The hub carries a harvester head's swinging roller arm on a fixed 60 mm pin, between two body plates whose inner faces are 205 mm apart. Distances here run back from the front one. Two flanged bronze bushes, 60 x 65 x 40 mm with 2.5 mm flanges, go between hub and pin; allow 0.5 mm play at each end and a 2 mm shim pack. Three plates of the arm sit on the hub, at 4 to 29, 115 to 130 and 157 to 177 mm. Between the last two swings a tie rod, whose round eye is 68 mm across and centred 86 mm from the pin. The roller overhangs in front of the body, so clamp, feed and cylinder together load the front bush with up to 107 kN and the rear one with 43 kN. Two arms a head make 300 hubs a year.

Length follows from the gap: 205 less two flanges, two plays and the shims is 197 mm. Using all of it puts the bushes as far apart as they will go, which matters because the roller overhangs in front. The front bush then carries 107 kN / (60 × 40) = 45 MPa, acceptable for slow bronze.

The tie rod's eye comes within 86 − 34 = 52 mm of the axis, so the outside is 100 mm and clears it by 2 mm. That leaves a 17.5 mm wall round the 65 mm bush seats, thick enough to weld three plates to. A weld bead would fill the 2 mm beside the eye, so the two plates that flank the tie rod are welded to the hub only on their faces away from it.

S355 hollow bar saves boring out most of the metal. The hub is turned first, but welding pulls it, so the seats are line-bored on the finished arm. Both ends have 1 mm lead-ins for the bushes.

The part in CadQuery (millimetres):

```python
"""Arm hub. z = 0 is its front end, 3 mm behind the front plate's inner face, and z points back.

FRONT_T and REAR_Y are the inner faces of the two body plates, measured from the front plate's outer face.
"""

import cadquery as cq

FRONT_T = 20
REAR_Y = 225
FLANGE = 2.5
END_PLAY = 0.5
THRUST = FLANGE + END_PLAY
SHIM = 2  # a pack of 0 to 4, chosen at assembly, takes up the scatter of each size between welded plates
BIG_PIN = 60
BUSH_WALL = 2.5
ARM_HUB_D = 100

outside = ARM_HUB_D
bore = BIG_PIN + 2 * BUSH_WALL
length = REAR_Y - FRONT_T - 2 * THRUST - SHIM

result = (
    cq.Workplane("XY")
    .circle(outside / 2)
    .circle(bore / 2)
    .extrude(length)
    .faces("<Z or >Z")
    .edges()
    .chamfer(1)
)
```
